This wall is the side of a robot's battery box that fixes the whole box to the two motor blocks ahead of it. Measured from the middle of the wall's lower edge, the blocks have M4 threads at 74 and 100 mm to each side, at heights of 9 and 35 mm. The box's floor, 3 mm thick, lies level with the lower edge and brings three tabs 15 mm wide, at the middle and 50 mm to each side. Two end walls, 3 mm thick with outer faces 112 mm from the middle, bring one 15 mm tab each at a height of 22.5 mm. The box holds two packs of 0.185 kg, 39 mm high, which soft pads on this wall press back with 5 N each. One is made a year.

Eight M4 screws through this wall hold the box to the blocks, and the load is only a few newtons. Plywood 3 mm thick, cut by laser, is ample, and it puts holes and joints in place in one cut.

The wall is 224 mm long, to the outer faces of the end walls. At 45 mm high it stands 3 mm above a pack that lies on the 3 mm floor.

Eight 4.5 mm holes match the threads and leave 0.5 mm of play for two separate blocks. Three notches in the lower edge and one in each end take the neighbours' tabs. They are 15.2 mm wide and 3 mm deep, so the tabs end flush with the edges. The notches also place the floor and ends, which are then glued without a jig.

The model, in FreeCAD:

```python
"""Box front wall."""

import FreeCAD as App
import Part
from FreeCAD import Vector

SIDES = (-1, 1)  # left, right
PLY = 3
CLEAR = {2: 2.4, 2.5: 2.9, 3: 3.4, 4: 4.5, 5: 5.5}  # clearance holes by thread
TAB_PLAY = 0.2
DECK_Z = 40
BOX_SCREW_X, BOX_SCREW_Z, BOX_SCREW_PITCH = 87, 66, 26
BOX_SCREWS = [(side * BOX_SCREW_X + i * BOX_SCREW_PITCH / 2, BOX_SCREW_Z + k * BOX_SCREW_PITCH / 2) for side in SIDES for i in SIDES for k in SIDES]
REST = (12, 38, 4)  # wooden strips between the robot's deck and the box: width, length, height
BOX_L = 224
BOX_H = 45
BOX_Z = DECK_Z + REST[2]
BOX_TAB, BOX_TAB_PITCH = 15, 50


def holes(d, points):
    """Round holes through the wall."""
    return [Part.makeCylinder(d / 2, PLY + 2, Vector(x, y, -1)) for x, y in points]


def slots(length, width, points):
    """Slots for tabs of that size through the wall."""
    length, width = length + TAB_PLAY, width + TAB_PLAY
    return [Part.makeBox(length, width, PLY + 2, Vector(x - length / 2, y - width / 2, -1)) for x, y in points]


wall = Part.makeBox(BOX_L, BOX_H, PLY, Vector(-BOX_L / 2, 0, 0))
cuts = holes(CLEAR[4], [(x, z - BOX_Z) for x, z in BOX_SCREWS])
cuts += slots(BOX_TAB, 2 * PLY - TAB_PLAY, [(i * BOX_TAB_PITCH, 0) for i in (-1, 0, 1)])
cuts += slots(2 * PLY - TAB_PLAY, BOX_TAB, [(side * BOX_L / 2, BOX_H / 2) for side in SIDES])

result = wall.cut(cuts)
Part.show(result)
```
